Brush cables hang in a loop between a moving bar and a fixed board. At each end of the loop a small bracket holds the bundle off the surface, so that the bend starts in free air.

What it has to meet, from the bolt hole in the board's face:

- One M8 bolt, which comes through the board from behind. The near side can't be reached with a spanner.
- A standard cable clip, 16 mm bore and 20 mm outside diameter. Its M6 screw sits 20 mm from the bundle's centre, and its tab lies flat on the bracket. No second spanner there either.
- Bundle centre about 60 mm off the board and within 10 mm of the bolt's axis.
- Pull of the loop: 5 N at rest, up to 20 N in any direction when it swings or is handled.
- Warm, dry air. Quantity: 1200 a year.

A bolt into one face and a clip on a face square to it call for a plain angle. I cut it from 2 mm DC01, 24 mm wide, fold it once, tumble it so that no edge cuts a cable, and zinc-plate it.

Both screws need threads that hold themselves, so the holes are sized for pressed-in nuts: 10.5 mm in the foot for M8 and 8.7 mm in the arm for M6. The arm's inner face stands 15 mm from the bolt, which leaves room for the M8 nut beside the bend.

With the clip's hole 42 mm up, the bundle's centre lies at 62 mm and only 5 mm from the bolt's axis. The arm runs on to 72 mm, so it backs the whole clip. At 20 N the fold sees about 1.2 N m on 24 × 2 mm, or 75 MPa, well below the yield of this sheet.

The part in OpenSCAD (millimetres):

```openscad
// Lead bracket. The brush leads are clipped to its arm at each end of their hanging loop; the origin is its bolt hole.

$fn = 96;

FRAME_T = 2;
LEAD_ARM_X = 16;
LEAD_ARM_L = 72;
LEAD_ARM_W = 24;
CLIP_HOLE_Z = 42;
CLINCH_HOLE_6 = 8.7;
CLINCH_HOLE_8 = 10.5;
EPS = 0.1;

function arc(centre, r, from, to, steps = $fn / 4) =
    [for (i = [0:steps]) let (a = from + (to - from) * i / steps) centre + r * [cos(a), sin(a)]];

// Section of a sheet that is folded square along a centre line.
module folded(start, x, height, t) {
    bend = [x - 1.5 * t, 2 * t];
    polygon(concat(
        [[start, 0]],
        arc(bend, 2 * t, -90, 0),
        [[x + t / 2, height], [x - t / 2, height]],
        arc(bend, t, 0, -90),
        [[start, t]]
    ));
}

module bracket() {
    difference() {
        rotate([90, 0, 0])
            linear_extrude(LEAD_ARM_W, center = true)
                folded(-LEAD_ARM_W / 2, LEAD_ARM_X, LEAD_ARM_L, FRAME_T);
        translate([0, 0, -EPS])
            cylinder(d = CLINCH_HOLE_8, h = FRAME_T + 2 * EPS);
        translate([LEAD_ARM_X, 0, CLIP_HOLE_Z])
            rotate([90, 0, 90])
                cylinder(d = CLINCH_HOLE_6, h = 2 * FRAME_T, center = true);
    }
}

bracket();
```
